One axle for two places in a buildable toy figure, 40,000 a year: it must match the building system's cross section, 6.8 mm over arms 2.2 mm thick, and its length of 100 mm, and a child must be able to fit it either end first. In the first place its middle lies 16 mm left of the figure's centre plane; it is pressed by hand into a crank within 5 mm of that plane and a knob 50 to 55 mm to the left, turns in 7.0 mm bores of frames centred 20 mm to each side and a beam 40 mm left, passes through the same bores in two beams centred 10 mm to each side, which turn with the crank, and must stay where the knob is set, yet turn with 50 to 100 N mm. In the second it passes through the same frames without turning and holds two discs 30 to 35 mm to each side, with its middle 7 mm left.

A plain cross axle has 0.2 mm of play in a 7.0 mm bore, so nothing would hold the knob where it is set. The friction has to come from the axle itself, without an extra piece.

I give it a band 2 mm long where the arms widen to 7.06 mm, a squeeze of 0.06 mm in the bore. The left frame is 20 mm from the centre plane and the axle's middle 16, so the band belongs 4 mm from the middle. A second band 4 mm to the other side makes the axle symmetrical, and it works whichever end goes in first. The spare band then lies 12 mm left of the centre plane, in a beam that turns with the axle, so it adds no friction. I expect about 70 N mm, to be tested. The torque grows with the squeeze, so 50 to 100 N mm allows only about 0.043 to 0.086 mm of it in a new axle. Ordinary moulding doesn't hold that: the steel for bands and bores must be fitted on trial shots to about 0.02 mm.

Both bands stay clear of the crank, knob and discs, so none of these has to be forced over them. A ramp about 0.6 mm long on each side leads a band into its bore, and the ends are chamfered by 0.4 mm.

Acetal slides well and recovers after being squeezed briefly; it is moulded from one end. In the frame the band stays squeezed, and the grip slackens over weeks, I reckon by 30% or so. That takes 70 N mm down to 49, so the band as drawn misses the 50 N mm in time. To keep 50, the squeeze must start at 0.061 mm or more, and 0.086 mm is still the most. So the band must grow to about 7.075 mm, with the squeeze held within 0.01 mm either way: about 88 N mm when new and 61 later. The 30% is an estimate, so the torque must also be tested on axles that have sat in their bores that long.

The part in CadQuery (millimetres):

```python
"""Long axle, along z with its own middle at the origin. In the knob's place, either way round, one of its two friction bands lies in the left frame and holds the knob."""

import cadquery as cq

PITCH = 10
GAP = 0.1  # between neighbours on the grid
BORE = 7
PEG = BORE + 0.06
LEAD_IN = 0.4
CROSS, CROSS_ARM = BORE - 0.2, 2.2
LONG_AXLE = 100
AXLE_BAND = 2  # here a long axle's arms are as wide as a peg, and turn in a hole with about 70 N mm
KNOB_AXLE_X = 16
WAIST_X = 20


def turned(*profile):
    """A body of revolution about z through the points (radius, z)."""
    return cq.Workplane("XZ").polyline(profile).close().revolve(360, (0, 0), (0, 1))


def flipped(points, x=1, y=1):
    return [(x * p[0], y * p[1]) for p in points]


def cross(length):
    """The system's axle before its arms are turned to their width."""
    return (
        cq.Workplane("XY")
        .box(PITCH, CROSS_ARM, length)
        .union(cq.Workplane("XY").box(CROSS_ARM, PITCH, length))
    )


def axle(low, high):
    r = CROSS / 2
    return turned((0, low), (r - LEAD_IN, low), (r, low + LEAD_IN), (r, high - LEAD_IN), (r - LEAD_IN, high), (0, high))


half = [(PEG / 2, AXLE_BAND / 2), (CROSS / 2 - GAP, AXLE_BAND / 2 + 1), (0, AXLE_BAND / 2 + 1)]
band = turned(*flipped(half[::-1], y=-1), *half)
rod = axle(-LONG_AXLE / 2, LONG_AXLE / 2)
for way in (-1, 1):
    rod = rod.union(band.translate((0, 0, way * (WAIST_X - KNOB_AXLE_X))))

result = rod.intersect(cross(LONG_AXLE))
```
